This is the moving link between the two servos that aim a small laser. Five a year, outdoors, under a robot's body.

Origin: where roll axis X and pitch axis Y cross; Z up. The roll servo's disc horn, 20 mm wide, faces forward at x −31, with M3 threads at y ±7 and a screw head 5.7 mm wide in its centre; its stall torque is 1.9 N m. You carry the pitch servo: body 40 x 20 mm, long side upright, from z −10 to 30. Its ears seat at y 39 from outside, with screws for plastic at z −14.5 and 34.5, x ±5.

The laser and its holder pitch ±20°. They sweep back to x −30 at z −24, but stay ahead of x −22 within 12 mm of the roll axis.

Roll must stop at 28° each way. Fixed lugs wait at radius 18 to 28 mm on the −Y side, x −39.5 to −33, set for something 12 mm wide.

Two servo faces at right angles make an L. I print it in PETG on the face where the pitch servo seats, so the other arm stands upright and needs no supports.

The arm on the roll horn is 5 mm thick and only 24 mm high, so the laser's holder swings back below it. A 6.5 mm hole in the middle leaves the horn's centre screw within reach.

The other arm is an 8 mm plate with a window of 40.6 x 20.6 mm for the pitch servo. The 8 mm give the tapping screws depth in their 2.3 mm pilots. A 5 mm gusset fills the inner corner.

For the stop, a finger 12 mm wide reaches out to 28 mm radius and back to x −38.5, where it overlaps the lugs by 5.5 mm and stays 1 mm off the wall behind. At stall, 1.9 N m at 23 mm gives 83 N, about 6 MPa of bending where the finger leaves the arm. Its underside slopes at 45° so that it prints unsupported.

The model, in build123d:

```python
"""Gimbal yoke."""

from build123d import *

X, Y, Z = Vector(1, 0, 0), Vector(0, 1, 0), Vector(0, 0, 1)
SIDES = (-1, 1)  # right, left
ON_END = (Align.CENTER, Align.CENTER, Align.MIN)
CLEAR = {3: 3.4, 4: 4.5, 5: 5.5, 6: 6.6, 8: 9}  # ISO 273 clearance holes
SLOT_L = 12
SLOT_W = 7
SERVO_L = 40
SERVO_W = 20
SERVO_AXIS = 10
TAB_L = 54.5
TAB_DROP = 10
TAB_PITCH = (49, 10)
HORN_FACE = 6.5
HORN_PCD = 14
HEAD_ROOM = 6.5
SERVO_MID = SERVO_L / 2 - SERVO_AXIS
TAB_HOLES = [(SERVO_MID + a * TAB_PITCH[0] / 2, b * TAB_PITCH[1] / 2) for a in SIDES for b in SIDES]
SEAT_T, SERVO_PLAY, TAPPING_PILOT = 8, 0.6, 2.3
LASER_W = 33
ROLL_HORN = -31
CRADLE_T = 6
YOKE_T = 5
YOKE_H = 24
PITCH_HORN = LASER_W / 2 + CRADLE_T
ROLL_SEAT, PITCH_SEAT = ROLL_HORN - HORN_FACE - TAB_DROP, PITCH_HORN + HORN_FACE + TAB_DROP
FINGER_FROM = 18
FINGER_TO = 28
FINGER_W = 12


def at(origin, z=Z, x=None):
    return Plane(Vector(origin), x_dir=x, z_dir=z).location


def block(x0, x1, y0, y1, z0, z1, mode=Mode.ADD):
    with Locations(((x0 + x1) / 2, (y0 + y1) / 2, (z0 + z1) / 2)):
        Box(abs(x1 - x0), abs(y1 - y0), abs(z1 - z0), mode=mode)


def rod(d, start, along, length, mode=Mode.ADD):
    with Locations(at(start, along)):
        Cylinder(d / 2, length, align=ON_END, mode=mode)


def bore(d, start, along, depth):
    rod(d, start, along, depth, Mode.SUBTRACT)


def pierced(plane, outline, holes=(), slots=(), corner=0):
    """A flat outline with round holes (u, v, d) and slots (u, v, turn)."""
    with BuildSketch(plane) as flat:
        Polygon(*outline, align=None)
        if corner:
            fillet(flat.vertices(), corner)
        for d in {hole[2] for hole in holes}:
            with Locations(*[hole[:2] for hole in holes if hole[2] == d]):
                Circle(d / 2, mode=Mode.SUBTRACT)
        if slots:
            with Locations(*[Location((u, v), turn) for u, v, turn in slots]):
                SlotOverall(SLOT_L, SLOT_W, mode=Mode.SUBTRACT)
    return flat.sketch


PITCH_SERVO = at((0, PITCH_HORN + HORN_FACE, 0), -Y, Z)


def servo_seat(place):
    """The window and screw pilots for a standard servo."""
    with Locations(place * Pos(SERVO_MID, 0, -TAB_DROP)):
        Box(SERVO_L + SERVO_PLAY, SERVO_W + SERVO_PLAY, SEAT_T, align=ON_END, mode=Mode.SUBTRACT)
    with Locations(*[place * Pos(x, y, -TAB_DROP) for x, y in TAB_HOLES]):
        Cylinder(TAPPING_PILOT / 2, SEAT_T, align=ON_END, mode=Mode.SUBTRACT)


wide, tall, inner, finger = SERVO_W / 2 + 4, TAB_L / 2 + 3, PITCH_SEAT - SEAT_T, ROLL_HORN - ROLL_SEAT - SEAT_T - 1
with BuildPart() as yoke:
    block(ROLL_HORN, ROLL_HORN + YOKE_T, -YOKE_H / 2, inner, -YOKE_H / 2, YOKE_H / 2)
    with BuildSketch(Plane.XZ.offset(-inner)):
        Polygon((ROLL_HORN, -YOKE_H / 2), (-wide, SERVO_MID - tall), (wide, SERVO_MID - tall), (wide, SERVO_MID + tall), (-wide, SERVO_MID + tall), (ROLL_HORN, YOKE_H / 2), align=None)
    extrude(amount=-SEAT_T)
    extrude(pierced(Plane.XY, [(ROLL_HORN + YOKE_T, inner - 5), (ROLL_HORN + YOKE_T + 5, inner), (ROLL_HORN + YOKE_T, inner)]), YOKE_H / 2, both=True)
    extrude(pierced(Plane.XY, [(ROLL_HORN + YOKE_T, 0), (ROLL_HORN, 0), (ROLL_HORN, finger - FINGER_FROM), (ROLL_HORN - finger, -FINGER_FROM),
                               (ROLL_HORN - finger, -FINGER_TO), (ROLL_HORN + YOKE_T, -FINGER_TO)]), FINGER_W / 2, both=True)
    servo_seat(PITCH_SERVO)
    bore(HEAD_ROOM, (ROLL_HORN, 0, 0), X, YOKE_T)
    for s in SIDES:
        bore(CLEAR[3], (ROLL_HORN, s * HORN_PCD / 2, 0), X, YOKE_T)

result = yoke.part
```
